An air cylinder sets the track width of a rail trolley by pushing and pulling one side frame through a sprung rod, and this bracket passes the force to the frame. It is fixed under a 60 mm square steel tube, and the rod runs square to the tube, 40 mm below its underside. The rod slides in a bush of 16 mm outside diameter that sits 7.5 mm deep in the bracket, with a 40 mm flange on the inboard side. A 38 mm spring presses on that flange and runs inboard beneath the tube. A 24 mm washer pulls on the outboard face, which is level with the tube's outboard side. The greatest force is 600 N either way, where the cylinder's lock slips. Outdoors, painted; 24 a year.

The force acts 40 mm below the tube, so the bracket needs a broad foot and a stiff leg. A piece of 60 x 60 x 8 mm S235 angle has both, and is only sawn 40 mm wide, drilled and reamed. The width matches the bush's flange, so the flange is backed right across.

The foot covers the tube's full 60 mm, which gives long welds against tipping. It lies above the spring: its lower face is 32 mm from the rod's axis, and the spring reaches only 19 mm.

The 8 mm leg takes the bush's 7.5 mm, so the washer bears on the lug and not on the bush. The leg bends most at the foot's lower face: 600 N x 32 mm = 19 N·m on a modulus of 427 mm³, which is 45 MPa.

The part in build123d (millimetres):

```python
"""Rod lug. Angle section, drawn upside down, lying on the leg that is welded to the tube; the other leg takes the bush.

z runs down from the tube's underside, and y inboard from its outboard side."""

from build123d import *

X, Y, Z = Vector(1, 0, 0), Vector(0, 1, 0), Vector(0, 0, 1)
FRAME_Z = 250
CYLINDER_Z = 210
TUBE = 60
BUFFER_OD = 38
COLLAR_OD = BUFFER_OD + 2
ROD_LUG_W, ROD_LUG_T, ROD_LUG_HOLE = COLLAR_OD, 8, 16


def at(x=0, y=0, z=0, up=Z, right=None):
    """A place whose z points along up."""
    return Location(Plane((x, y, z), x_dir=right or (Y if abs(up.X) > 0.9 else X), z_dir=up))


def brick(x, y, z, mode=Mode.ADD):
    """A block between two values on each axis."""
    with Locations((min(x), min(y), min(z))):
        Box(abs(x[1] - x[0]), abs(y[1] - y[0]), abs(z[1] - z[0]), align=Align.MIN, mode=mode)


def holes(places, diameter, depth):
    """Plain holes down from each place."""
    with Locations(*places):
        Cylinder(diameter / 2, depth, align=(Align.CENTER, Align.CENTER, Align.MAX), mode=Mode.SUBTRACT)


with BuildPart() as part:
    brick((-ROD_LUG_W / 2, ROD_LUG_W / 2), (0, ROD_LUG_T), (0, TUBE))
    brick((-ROD_LUG_W / 2, ROD_LUG_W / 2), (0, TUBE), (0, ROD_LUG_T))
    holes([at(0, 0, FRAME_Z - CYLINDER_Z, -Y)], ROD_LUG_HOLE, ROD_LUG_T)

result = part.part
```
